Two supports hold a touch screen up against the inside of a robot's plastic top, and a guest may lean on the glass with 200 N, so each of the 6,000 a year takes about 104 N in the middle. Each spans two plastic bosses for 3.5 mm screws, 190 mm apart, whose ends face down. A rubber pad, 110 by 6 mm, lies between the support and the screen's back, about 3 mm above the level of the bosses' ends. Toward the middle of the screen, its computer housing starts about 11 mm from the line of the screws and hangs 8 mm below the screen's back.

With 104 N in the middle of a 190 mm span the moment is 4,940 N mm. With the load at one point, a flat strip of 2.28 mm steel, 21 mm wide, would see about 270 MPa, past the 235 at which it yields. Bending one edge down by some 12 mm raises the section modulus to about 116 mm³, which would give 43 MPa if the strap bent straight down. An angle also bends sideways under such a load, and that brings the stress at the tip of the bent edge to about 58 MPa, still far below 235.

So the strap is an angle, 206 mm long, laser-cut and bent once. Its flat top carries the rubber pad and lies against the bosses. It reaches only 8 mm toward the computer housing, and the bent edge is on the other side, where it is out of the way. Two 4.2 mm holes take the screws from below. One shape serves both places, turned by half a turn. It is zinc plated.

CAD program (OpenSCAD, mm):

```openscad
// Screen strap. An angle, stiff enough for a guest who leans on the screen.

$fn = 96;

STRAP_X = 95;
SHEET = 2.28;

width = 2 * STRAP_X + 16;
back = -8;
bend = 12;      // middle of the sheet in the upright leg
bottom = -12;
hole = 4.2;
eps = 0.01;

function arc(centre, r, from, to, steps = $fn / 4) =
    [for (i = [0:steps])
        let (a = from + (to - from) * i / steps)
        centre + r * [cos(a), sin(a)]];

// The angle's section, with an inner bend radius of one sheet thickness.
module section() {
    centre = [bend - SHEET / 2 - SHEET, -SHEET];
    polygon(concat(
        [[back, 0]],
        arc(centre, SHEET, 90, 0),
        [[bend - SHEET / 2, bottom], [bend + SHEET / 2, bottom]],
        arc(centre, 2 * SHEET, 0, 90),
        [[back, SHEET]]
    ));
}

difference() {
    rotate([90, 0, 90])
        linear_extrude(width, center = true)
            section();

    for (x = [-STRAP_X, STRAP_X])
        translate([x, 0, -eps])
            cylinder(d = hole, h = SHEET + 2 * eps);
}
```
